Each side of a robot's wrist has a narrow gear pocket. A driver with 18 teeth and a driven gear with 60, both module 1.5 without profile shift, stand 99 mm apart. Design the gear that links them; 3,000 a year, two per robot.

It turns on a fixed, hardened 12 mm pin on the line between the two, 33.75 mm from the driver and 65.25 mm from the driven gear. From the pocket's floor, both neighbours' teeth run from 3 to 13 mm. Bronze thrust washers leave the space from 2.8 to 13.1 mm for your gear.

The driven gear takes up to 70 N·m, in both directions. The pocket holds oil. Pin positions vary by about 0.03 mm from casting to casting, and play in this mesh shows directly at the tool.

The distances call for 27 teeth, and both meshes then run at standard centres without shift. The face is 10 mm, as wide as its neighbours.

At 70 N·m each mesh carries 1.56 kN. Both push the idler the same way, so the pin sees 3.1 kN. A plain bush would wear and add play; I press in a 12 × 16 × 10 needle bearing, which fills the gear's width. The bore is 15.985 mm to grip its thin shell.

An idler's teeth bend one way in one mesh and the other way in the next. The root stress is about 1,560 / (10 × 1.5 × 0.35) = 300 N/mm², so I choose case-hardened 16MnCr5.

The blank is a simple turned ring, hobbed, hardened and ground. Grinding it in grades of tooth thickness lets the fitter pick the one that suits each casting, and nothing in the pocket needs adjusting.

CAD program (build123d, mm):

```python
"""Idler gear. z runs outward from the wrist's middle; the pocket's floor lies at z = 51."""

import math
from collections import namedtuple
from build123d import *

EDGE = 0.5
PITCH = {3: 0.5, 4: 0.7, 5: 0.8, 6: 1, 8: 1.25, 10: 1.5, 12: 1.75, 16: 2}
KEY_DEPTHS = {3: (1.8, 1.4), 4: (2.5, 1.8), 6: (3.5, 2.8)}  # DIN 6885, in shaft and hub
CORD = 2
GROOVE_W = 3
PRESSURE_ANGLE = 20
BACKLASH = 0.02
FINE_BACKLASH = 0.01
Teeth = namedtuple("Teeth", "module count shift low high backlash", defaults=(BACKLASH,))
CROSS_TEETH, IDLER_TEETH, CHEEK_TEETH = (Teeth(1.5, count, 0, 54, 64, FINE_BACKLASH) for count in (18, 27, 60))


def polar(r, angle, about=(0, 0)):
    return about[0] + r * math.cos(math.radians(angle)), about[1] + r * math.sin(math.radians(angle))


Ring = namedtuple("Ring", "bore outside width")
NEEDLES = Ring(12, 16, 10)
GEAR_RIM, GEAR_WEB, FORGE_DRAFT = 15, 12, 7
Turned = namedtuple("Turned", "start outside inside cones", defaults=((), {}))  # cones: for the outside's shoulder at z, the depth and length of its chamfer


def tip(teeth):
    return teeth.module * (teeth.count + 2 + 2 * teeth.shift)


CLIP_PLAY = 0.1  # of a circlip in its groove; this gear has no circlip
IDLER = Turned(IDLER_TEETH.low, [(tip(IDLER_TEETH), IDLER_TEETH.high)], [(NEEDLES.outside - 0.015, IDLER_TEETH.high)])  # N6 for the drawn cup, ISO 3245
CUT = Mode.SUBTRACT


def belt(circles, grow=0):
    """The outline that runs anticlockwise round circles (x, y, radius); a negative radius is a hollow."""
    circles = [(x, y, r + grow) for x, y, r in circles]
    with BuildSketch() as outline:
        if len(circles) == 1:
            with Locations(circles[0][:2]):
                Circle(circles[0][2])
        else:
            pairs = list(zip(circles, circles[1:] + circles[:1]))
            ways = [math.degrees(math.atan2(b[1] - a[1], b[0] - a[0]) - math.acos((a[2] - b[2]) / math.dist(a[:2], b[:2]))) for a, b in pairs]
            with BuildLine():
                for k, (a, b) in enumerate(pairs):
                    wrap = (ways[k] - ways[k - 1]) % (360 if a[2] > 0 else -360)
                    ThreePointArc(*(polar(a[2], ways[k] - wrap * share, a) for share in (1, 0.5, 0)))
                    Line(polar(a[2], ways[k], a), polar(b[2], ways[k], b))
            make_face()
    return outline.face()


def polygon(points, corner=0):
    with BuildSketch() as outline:
        with BuildLine():
            Polyline(*points, close=True)
        make_face()
        if corner:
            fillet(outline.vertices(), corner)
    return outline.face()


def pad(outline, z0, z1, plane=Plane.XY, draft=0, edge=0, mode=Mode.ADD):
    """Extrudes an outline from z0 to z1 of the plane, narrowing by the draft, with the far edge rounded."""
    way = plane.z_dir * math.copysign(1, z1 - z0)
    face = plane.offset(z0) * outline
    with BuildPart() as feature:
        extrude(face if face.normal_at().dot(way) > 0 else -face, abs(z1 - z0), taper=draft)
        if edge:
            fillet(feature.faces().sort_by(Axis((0, 0, 0), way))[-1].edges(), edge)
    add(feature.part, mode=mode)


def spin(points, plane=Plane.XY, corner=0, mode=Mode.ADD):
    """Revolves a half section of (radius, z) about the plane's z."""
    revolve(plane * (Plane.XZ * polygon(points, corner)), Axis(plane.origin, plane.z_dir), mode=mode)


def stairs(start, steps):
    """The corners (radius, z) of a row of turned steps."""
    return [(d / 2, z) for (d, end), begin in zip(steps, [start, *(z for _, z in steps)]) for z in (begin, end)]


def half_section(piece, sharp=0):
    """A turned piece's half section, with a lead-in chamfer on each outer corner but those of the sharp diameter."""
    end = piece.outside[-1][1]
    inside = [*piece.inside, (0, end)] if not piece.inside or piece.inside[-1][1] < end else piece.inside
    corners, out = stairs(piece.start, piece.outside) + stairs(piece.start, inside)[::-1], []
    for a, b, c in zip(corners[-1:] + corners, corners, corners[1:] + corners[:1]):
        if (b[0] not in (0, sharp / 2) or b[1] in piece.cones) and min(math.dist(a, b), math.dist(b, c)) > 1.5 * EDGE and (b[0] - a[0]) * (c[1] - b[1]) > (b[1] - a[1]) * (c[0] - b[0]):
            deep, long = piece.cones.get(b[1], (EDGE, EDGE))
            shares = [(p, (long if p[0] == b[0] else deep) / math.dist(b, p)) for p in (a, c)]
            out += [tuple(v + (w - v) * share for v, w in zip(b, p)) for p, share in shares if share < 1]
        else:
            out.append(b)
    return out


def hole_section(holes):
    """Half section (radius, depth) of a hole. Taps and reamers follow a drill that goes deeper."""
    r, depth = holes.d / 2, abs(holes.floor - holes.mouth)
    if holes.kind in ("bore", "recess"):
        return [(0, -1), (r + EDGE, -1), (r + EDGE, 0), (r, EDGE), (r, depth), (0, depth)]
    wall = [(0, -1), (r, -1), (r, depth)]
    if holes.kind in ("mill", "spot"):
        return [*wall, (0, depth)]
    if holes.kind != "drill":
        d, full = pilot(holes)
        wall[2:] = [(r, full), (d / 2, full)] if holes.kind == "ream" else [(r, depth), (d / 2, depth), (d / 2, full)]
        depth = full
    return [*wall, (0, depth + 0.6 * wall[-1][0])]


def pilot(holes):
    """Diameter and full depth of the drill before a tap or reamer."""
    depth = abs(holes.floor - holes.mouth)
    if holes.kind == "ream":
        return holes.d - (0.2 if holes.d <= 13 else 0.5), depth + 1
    pitch = holes.pitch or PITCH[holes.d]
    return round(holes.d - pitch + 0.01, 1), depth + 2 * pitch


def drill(patterns):
    """Cuts patterns of holes."""
    for holes in patterns:
        way = math.copysign(1, holes.floor - holes.mouth)
        with BuildPart() as cutter:
            spin([(r, holes.mouth + way * depth) for r, depth in hole_section(holes)])
        with Locations([holes.plane.location * Pos(*at) for at in holes.at]):
            add(cutter.part, mode=CUT)


def tooth_angle(r, module, count, shift, backlash=BACKLASH):
    """Half the angle that an involute tooth spans at radius r, in degrees."""
    alpha = math.radians(PRESSURE_ANGLE)
    there = math.acos(min(1, module * count / 2 * math.cos(alpha) / r))
    return math.degrees((math.pi / 2 + 2 * shift * math.tan(alpha) - backlash) / count + math.tan(alpha) - alpha - math.tan(there) + there)


def root(teeth):
    return tip(teeth) - 4.5 * teeth.module


def tooth_ring(teeth):
    """The involute teeth of a spur gear, on a thin ring; a tooth stands on +x."""
    m, count, shift = teeth[:3]
    outer, inner = tip(teeth) / 2, root(teeth) / 2
    foot = max(inner, m * count / 2 * math.cos(math.radians(PRESSURE_ANGLE)))
    flank = [(r, tooth_angle(r, m, count, shift, teeth.backlash)) for r in (foot, 0.58 * foot + 0.42 * outer, outer)]
    with BuildLine() as tooth:
        up_flank, down_flank = (ThreePointArc(*(polar(r, side * a) for r, a in flank)) for side in (-1, 1))
        Line(up_flank @ 1, down_flank @ 1)
        gap = (flank[0][1], 360 / count - flank[0][1])
        Polyline(down_flank @ 0, *([polar(inner, a) for a in gap] if foot > inner else []), polar(foot, gap[1]))
    return Face(Wire([place * edge for place in PolarLocations(0, count).local_locations for edge in tooth.edges()]), [Wire.make_circle(inner - 0.1)])


def key_outline(key):
    return belt([(0, key.middle + s * (key.length - key.width) / 2, key.width / 2) for s in (-1, 1)])


def key_seat(key):
    pad(key_outline(key), key.shaft / 2 - KEY_DEPTHS[key.width][0], key.shaft / 2 + 1, Plane.YZ, mode=CUT)


def keyway(key, z0, z1):
    top = key.shaft / 2 + KEY_DEPTHS[key.width][1]
    pad(polygon([(0, -key.width / 2), (top, -key.width / 2), (top, key.width / 2), (0, key.width / 2)]), z0, z1, mode=CUT)


def cut_flats(flats):
    with BuildSketch(Plane.XY.offset(flats.low)) as beside:
        with PolarLocations((flats.across + flats.d) / 2, flats.count):
            Rectangle(flats.d, flats.d)
    extrude(beside.sketch, flats.high - flats.low, mode=CUT)


def o_ring_groove(bore, z0, z1):
    middle = (bore + CORD) / 2
    spin([(middle - GROOVE_W / 2, z0), (middle + GROOVE_W / 2, z0), (middle + GROOVE_W / 2, z1), (middle - GROOVE_W / 2, z1)], mode=CUT)


def web_hollows(teeth, hub_d, over=1):
    """Half sections of the forged hollows on both sides of a large gear's web."""
    inner, outer, middle = hub_d / 2 + 8, tip(teeth) / 2 - GEAR_RIM, (teeth.low + teeth.high) / 2
    depth = (teeth.high - teeth.low - GEAR_WEB) / 2 + over
    lean = depth * math.tan(math.radians(FORGE_DRAFT))
    return [[(r, middle + s * (GEAR_WEB / 2 + z)) for r, z in ((inner, 0), (outer, 0), (outer + lean, depth), (inner - lean, depth))] for s in (1, -1)]


blank = IDLER
holes = ()
teeth = IDLER_TEETH
seats = ()
hub_key = None
web_hub = 0
clip = None
flats = None
groove = None

toothed = tip(teeth) if teeth else 0
with BuildPart() as piece:
    spin([(root(teeth) / 2 - 0.1 if r and 2 * r == toothed else r, z) for r, z in half_section(blank._replace(cones={}) if teeth else blank, toothed)])
    for hollow in web_hollows(teeth, web_hub, 6) if web_hub else ():
        spin(hollow, corner=4, mode=CUT)
    if clip:
        spin([*stairs(clip.z, [(clip.groove, clip.z - clip.thick - CLIP_PLAY)]), *stairs(clip.z - clip.thick - CLIP_PLAY, [(clip.shaft + 1, clip.z)])], mode=CUT)
    if groove:
        o_ring_groove(*groove)
    for key in seats:
        key_seat(key)
    if flats:
        cut_flats(flats)
    if hub_key:
        keyway(hub_key, blank.start, blank.outside[-1][1])
    drill(holes)
    if teeth:
        pad(tooth_ring(teeth), teeth.low, teeth.high)
        for z, (deep, long) in blank.cones.items():
            spin([(toothed / 2 - deep, z), (toothed / 2 + deep, z), (toothed / 2 + deep, z + 2 * long)], mode=CUT)

result = piece.part
```
